A gloved hand turns and presses this knob to set a laboratory rocker's speed and time, and 3,000 are needed a year. It sits on an encoder shaft of 6 mm diameter with a flat that leaves 4.5 mm, ending 9 mm above a datum plane square to the shaft; the slightly bowed panel lies 1.0 to 2.7 mm below that plane around the knob, and a drip collar, 14 mm outside and 11 mm inside, rises around the shaft to 4 mm above it. The encoder clicks at 10 N mm and its switch takes 5 N over 0.5 mm of travel, with the next label 24 mm from the shaft, and the panel is wiped with 70% ethanol.

For a gloved grip I make it 32 mm across and 11 mm high; at that radius a click takes only 10 / 16 = 0.6 N. It is moulded in ABS and hollow, which keeps the walls thin and leaves room for the drip collar.

The skirt comes down to the datum plane, so it covers the collar and sheds drips outside it. Pressed by 0.5 mm, it still clears the panel by 0.5 mm at the closest place. The hub inside is about 9 mm across and dips into the 11 mm collar without touching.

The knob has no screw. Its bore is 0.05 mm wider than the shaft, 6.05 mm on the round and 4.55 mm at the flat, and two small crush ribs stand 0.15 mm proud of the flat. So they alone bite, by 0.15 - 0.05 = 0.1 mm, and take up the tolerance of shaft and moulding. A bore 0.1 mm tight would keep the closed hub stretched by 0.1 / 5.9 = 1.7%, while ABS bears well under 1% for long, and less where ethanol creeps in, so the hub could split and the knob come loose. The bore ends at the shaft's tip, under a 2 mm top, so each press goes straight into the shaft.

CAD program (build123d, mm):

```python
"""Knob."""

from math import radians, tan
from build123d import *

KNOB_D = 32
KNOB_H = 11
KNOB_SKIRT = (31, 3)
PANEL_BOARD_TOP = -17.5
ENCODER_H = 6.5
ENCODER_SHAFT = 20


def post(at, d, tip, root, draft=0.6):
    """A round boss that is d across at its tip and widens toward its root."""
    height = abs(root - tip)
    return Solid.make_cone(d / 2, d / 2 + height * tan(radians(draft)), height, Plane((*at, tip), z_dir=(0, 0, root - tip)))


skirt_d, skirt_h = KNOB_SKIRT
ceiling = PANEL_BOARD_TOP + ENCODER_H + ENCODER_SHAFT
with BuildSketch() as bore:  # 6 mm shaft with a 4.5 mm flat, 0.05 clear
    Circle(3.025)
    with Locations((0, 3.525)):
        Rectangle(6, 4, mode=Mode.SUBTRACT)
with BuildPart() as knob:
    add(post((0, 0), KNOB_D, KNOB_H, skirt_h, 1))
    fillet(knob.edges().sort_by(Axis.Z)[-1], 0.8)
    add(post((0, 0), skirt_d, 0, skirt_h, 1))
    add(post((0, 0), skirt_d - 2.6, ceiling, 0, 1), mode=Mode.SUBTRACT)
    with BuildSketch(Plane.XY.offset(ceiling)):
        add(bore.sketch)
        offset(amount=1.5)
    extrude(amount=skirt_h - ceiling, taper=1)
    fillet(knob.edges().filter_by_position(Axis.Z, ceiling - 0.1, ceiling + 0.1), 0.5)
    extrude(bore.sketch, ceiling, mode=Mode.SUBTRACT)
    with BuildSketch(Plane.XY.offset(ceiling)), Locations((0, 1.775)), GridLocations(2.4, 0, 2, 1):
        Circle(0.4)  # crush ribs, 0.15 proud of the flat: they alone grip the shaft
    extrude(amount=-5)

result = knob.part
```
